This piece ties a toy's hollow head to its body. The head's two shells close round it from front and rear, and each has two upright ribs, 1.2 mm thick, at 27.6 mm to either side, with slots 1.85 mm high at the mouth. Together the slots are 22.3 mm long. From the middle of the slots, x forward and z up, the body offers two 8 mm pads with 2.9 mm holes, at x -20.5, z -5.8 and at x 21, z -17.8. Between them the body's deck lies 16.5 mm below the datum and falls forward at 21 degrees. When a child pulls an ear with 90 N, the head tips on the body's rim and lifts each pair of ribs with about 54 N. 100,000 are needed a year, for indoor use.

The slots set a plate 1.6 mm thick, with wings 22 mm long and 59 mm wide. Bare, it would fail. Where the wings leave the middle strip, 6.5 mm from the centre, the moment is 54 N x 21 mm = 1.1 N m. On a section modulus of 9.4 mm³ that gives about 120 MPa, far above what ABS stands.

Three webs across and two along therefore hang under it, about 7.5 mm deep. With them the modulus is about 65 mm³, and the 1.5 N m at the centre gives 23 MPa. Their rear ends clear the sloping deck by about 1 mm, so they can't go much deeper.

Two bosses of 5.2 mm reach down to the pads, with 2.08 mm holes for 2.6 mm thread-forming screws from below. It is moulded in ABS, with webs, bosses and hole pins all drawn downward.

CAD program (build123d, mm):

```python
"""Neck plate. x is forward and z up; the middle of the slots is at (40.5, 0, 40.8)."""

import math
from build123d import *

THIN_WALL = 1.6  # the plate's thickness
LEAST_DRAFT = 0.55
SHELL_PILOT = 2.08
SHELL_BOSS = 5.2
RIB = 1.2
NECK_SCREWS = [(20, 35), (61.5, 23)]  # x, top of the pad
NECK_Z = 40
NECK_X = 40.5
NECK_WING = (22, 59)
NECK_WEB, NECK_WEB_PITCH, NECK_WEB_SPAN = 7.5, (7, 10), (37, 48)  # stiffens the neck plate against a pull on the head


def tan(angle):
    return math.tan(math.radians(angle))


X, Y, Z = Vector(1, 0, 0), Vector(0, 1, 0), Vector(0, 0, 1)


def peg(at, along, d, length, draft=0):
    """A round post or pin of diameter d at its start; it grows by the draft, or shrinks if that is negative."""
    plane = Plane(Vector(at), z_dir=Vector(along))
    return Solid.make_cone(d / 2, d / 2 + length * tan(draft), length, plane) if draft else Solid.make_cylinder(d / 2, length, plane)


def pilot(at, along, d, depth):
    """The hole for a thread-forming screw."""
    return peg(at, along, d, depth, -LEAST_DRAFT)


def block(at, along, across, size, length, draft=0, corner=0):
    """The same with four sides: size[0] lies across."""
    at, along, grow = Vector(at), Vector(along).normalized(), length * tan(max(draft, 0))
    with BuildPart() as part:
        with BuildSketch(Plane(at + along * length, across, -along) if grow else Plane(at, across, along)):
            wide = (size[0] + 2 * grow, size[1] + 2 * grow)
            RectangleRounded(*wide, corner + grow) if corner else Rectangle(*wide)
        extrude(amount=length, taper=abs(draft))
    return part.part.solid()


with BuildPart() as plate:
    with BuildSketch(Plane.XY.offset(NECK_Z)):
        with Locations((NECK_X, 0)):
            RectangleRounded(*NECK_WING, 1.5)
        SlotCenterPoint(((NECK_SCREWS[0][0] + NECK_SCREWS[1][0]) / 2 + 1, 0), (NECK_SCREWS[1][0] - 1.5, 0), 13)
    extrude(amount=THIN_WALL)
    add(block((NECK_X, 0, NECK_Z + 0.5), -Z, X, (NECK_SCREWS[1][0] - NECK_SCREWS[0][0], RIB), 4.5, -0.5))
    for way in (1, -1):
        add(block((NECK_X, way * NECK_WEB_PITCH[1] / 2, NECK_Z), -Z, X, (NECK_WEB_SPAN[0], RIB), NECK_WEB, -LEAST_DRAFT))
    for k in (-1, 0, 1):
        add(block((NECK_X + k * NECK_WEB_PITCH[0], 0, NECK_Z), -Z, Y, (NECK_WEB_SPAN[1], RIB), NECK_WEB - 0.2, -LEAST_DRAFT))
    for x, foot in NECK_SCREWS:
        add(peg((x, 0, foot), Z, SHELL_BOSS, NECK_Z + THIN_WALL - foot, 0.5))
        add(pilot((x, 0, foot), Z, SHELL_PILOT, NECK_Z + THIN_WALL - foot), mode=Mode.SUBTRACT)

result = plate.part
```
